Leads from the scanners and the stop button come down through a platform's deck and must be unplugged by hand from below before the deck is lifted. Something has to hold their sockets under the frame's end bars.

- The end bar is flat below and 50 mm wide. It has two M5 threads side by side along the platform, 16 mm apart, their midpoint 35 mm from the bar's outer edge. An end cover stands at that outer edge.
- Up to two M12 panel sockets, with plugs entering level, across the platform. Each has a 16 mm hexagon in front and an 18 mm nut behind, and reaches 12 mm to either side of its panel's front face.
- Fingers must get round each plug's ring.
- Load: a tug on a lead.
- One design for both ends of the platform, 200 a year.

Sockets that face sideways under a flat bar call for an angle: a foot on the bar and a leg for the sockets. It is 2 mm 5052, laser cut with one bend of 2 mm inside radius, which is ample for a tug on a lead.

The leg hangs 42 mm down, with the socket holes 27 mm below the bar, so a hand can close round the plugs. The two 12.3 mm holes are 28 mm apart, which leaves at least 7 mm between the nuts' corners. That sets the width of 56 mm. Centred on the screws, the bracket ends 7 mm short of the end cover.

The foot is 28 mm deep. Its two 5.5 mm holes lie 17 mm behind the leg's face, so the screw heads clear the socket nuts. Tumbling takes the burrs off; hidden under the frame, it needs no coating.

The part in CadQuery (millimetres):

```python
"""Lead bracket. An angle with its foot under an end bar; x runs along the platform from the bracket's middle,
y across from the platform's middle, and z up from the floor: the bar's underside is z = 365."""

import cadquery as cq

DECK_Z = 389
DECK_T = 4
CLEAR = {3: 3.4, 4: 4.5, 5: 5.5, 6: 6.6, 8: 9, 10: 11}
RAIL_Z1 = DECK_Z - DECK_T
BEARER_H = 20
LEAD_BRACKET_Y = -45
LEAD_BRACKET = (56, 28, 42)
LEAD_BRACKET_T = 2
LEAD_BRACKET_SCREWS, LEAD_SOCKETS = [(-8, -62), (8, -62)], [(-14, 338), (14, 338)]
SIGNAL_SOCKET_D = 12


def far_wall(y):
    return cq.Plane(origin=(0, y, 0), xDir=(-1, 0, 0), normal=(0, 1, 0))


def panel_hole(thread):
    return thread + 0.3


(width, foot, leg), top, t = LEAD_BRACKET, RAIL_Z1 - BEARER_H, LEAD_BRACKET_T
angle = (
    cq.Workplane("YZ")
    .moveTo(LEAD_BRACKET_Y - foot, top)
    .hLineTo(LEAD_BRACKET_Y - 2 * t)
    .tangentArcPoint((2 * t, -2 * t))
    .vLineTo(top - leg)
    .hLineTo(LEAD_BRACKET_Y - t)
    .vLineTo(top - 2 * t)
    .tangentArcPoint((-t, t))
    .hLineTo(LEAD_BRACKET_Y - foot)
    .close()
    .extrude(width / 2, both=True)
)
angle = (
    angle.copyWorkplane(cq.Workplane("XY", origin=(0, 0, top)))
    .pushPoints(LEAD_BRACKET_SCREWS)
    .hole(CLEAR[5], t)
)
angle = (
    angle.copyWorkplane(cq.Workplane(far_wall(LEAD_BRACKET_Y)))
    .pushPoints(LEAD_SOCKETS)
    .hole(panel_hole(SIGNAL_SOCKET_D), t)
)

result = angle
```
